- Covers the motor controller of a camera gimbal under a drone.
- Datum: centre of the board's underside, which lies level with the tray's rim (z 0).
- Board: 30 x 72 mm, 1.6 thick, parts up to 5 mm above z 0. It must be held down.
- Tray: 34 x 76 mm outside, with M2.5 threads at (10.5, 24) and (-10.5, -24).
- Plugs enter from three sides: on the right at y 10, 17 mm wide; on the left at y 10, 8 mm wide; and along nearly the whole end at y -36.
- A coupling slides past 8.2 mm above z 0, over the left 4 mm.
- Sun, spray and vibration; the board itself is varnished.
- 3,000 a year.

A small open box for outdoor use, with notches at its rim: ASA, from a two-part mould. The notches are open downward, so the core forms them and no slide is needed. They also let the lid drop over sockets that are already on the board.

It is 34 x 76 mm like the tray and 8 mm high, which passes under the coupling. The room inside is 6.6 mm high and leaves 0.5 mm round the board.

Two posts, 6.5 mm across, reach down to the board's top at z 1.6. The M2.5 screws run through them into the tray, so one pair of screws holds lid and board, and the board cannot rattle. The heads sit 1 mm deep in the roof; their last 0.4 mm stands out, and one passes only 0.15 mm beside the coupling.

The plug openings are not sealed. The varnish on the board has to deal with spray.

The model, in build123d:

```python
"""Controller lid."""

import math
from functools import cache
from build123d import *

CUT = Mode.SUBTRACT
Z = Vector(0, 0, 1)
SIDES = (1, -1)
CLEAR = {2: 2.4, 2.2: 2.6, 2.5: 2.9, 2.9: 3.4, 3: 3.4, 4: 4.5}  # clearance holes
DRAFT = 1
CONTROL_SIZE = (30, 72)


def outline(points):
    """A sketch through (u, v) corners; (u, v, r) rounds that corner."""
    with BuildSketch() as sketch:
        Polygon(*[p[:2] for p in points], align=None)
        for u, v, r in (p for p in points if len(p) > 2 and p[2]):
            fillet(sketch.vertices().sort_by_distance((u, v, 0))[0], r)
    return sketch.sketch


def oblong(u0, u1, v0, v1, r=0):
    return [(u0, v0, r), (u1, v0, r), (u1, v1, r), (u0, v1, r)]


def spun(profile, plane=Plane.XY, mode=Mode.ADD):
    """Revolves (radius, height) corners about the plane's normal."""
    return revolve(plane * (Plane.XZ * outline(profile)), Axis(plane.origin, plane.z_dir), mode=mode)


def slope(depth, angle=DRAFT):
    return abs(depth) * math.tan(math.radians(angle))


def tapered(shape, start, end, plane=Plane.XY, mode=Mode.ADD, angle=DRAFT, r=0):
    """A drafted prism. It has its corners or its sketch at start, and narrows by the angle toward end, where r rounds its edge."""
    root, way = plane.offset(start), plane.z_dir * math.copysign(1, end - start)
    with BuildPart() as body:
        extrude(root * (outline(shape) if isinstance(shape, list) else shape), amount=abs(end - start), dir=way)
        draft([f for f in body.faces() if abs(f.normal_at().dot(way)) < 0.01], Plane(root.origin, z_dir=way), angle)
        if r:
            fillet(body.faces().sort_by(Axis(root.origin, way))[-1].edges(), r)
    return add(body.part, mode=mode)


def seat(at, up=Z, across=None):
    """The place of a screw's head or a sensor's face, which looks toward up."""
    return Plane(at, x_dir=across, z_dir=up).location


def rounds(seats, d, start, end, mode=Mode.ADD):
    """A cylinder at each seat, from start to end below it."""
    with Locations(*[s * Pos(0, 0, -(start + end) / 2) for s in seats]):
        Cylinder(d / 2, end - start, mode=mode)


def holes(seats, d, start, end):
    rounds(seats, d, start, end, CUT)


def cones(seats, d, start, end, mode=Mode.ADD, angle=DRAFT):
    """A drafted boss or bore at each seat: d across at start below it, and wider by the angle toward end."""
    for place in seats:
        spun([(0, -start), (d / 2, -start), (d / 2 + slope(end - start, angle), -end), (0, -end)], Plane(place), mode)


def at_z(points, z, up=Z):
    return [seat((x, y, z), up) for x, y in points]


CONTROL_SEATS = at_z([(s * 10.5, s * 24) for s in SIDES], 7)
GIMBAL_ENDS = {"supply": (11, 10), "junction": (-11.6, 10), "drives": (-5.3, -32), "encoders": (9.3, -32.6)}


def lid_notches(mode):
    """Each socket's mouth lies in an open notch."""
    w, l = CONTROL_SIZE[0] / 2, CONTROL_SIZE[1] / 2
    sides = [oblong(x, math.copysign(w + 2.3, x), y - half, y + half) for (x, y), half in ((GIMBAL_ENDS["supply"], 8.5), (GIMBAL_ENDS["junction"], 4))]
    for notch in (oblong(1 - w, w - 1, -l - 2.3, -l), *sides):
        tapered(notch, 5, 0, mode=mode, angle=-3 * DRAFT)


@cache
def make_controller_lid():
    w, l = CONTROL_SIZE[0] / 2, CONTROL_SIZE[1] / 2
    with BuildPart() as lid:
        tapered(oblong(-w - 2, w + 2, -l - 2, l + 2, 3), 0, 8)
        tapered(oblong(-w - 0.5, w + 0.5, -l - 0.5, l + 0.5, 1.5), 0, 6.6, mode=CUT, r=0.7)
        cones(CONTROL_SEATS, 6.5, 5.4, -0.5, angle=2 * DRAFT)
        holes(CONTROL_SEATS, CLEAR[2.5], 0, 7)
        holes(CONTROL_SEATS, 5.2, -2, 0)
        lid_notches(CUT)
    return lid.part


result = make_controller_lid()
```
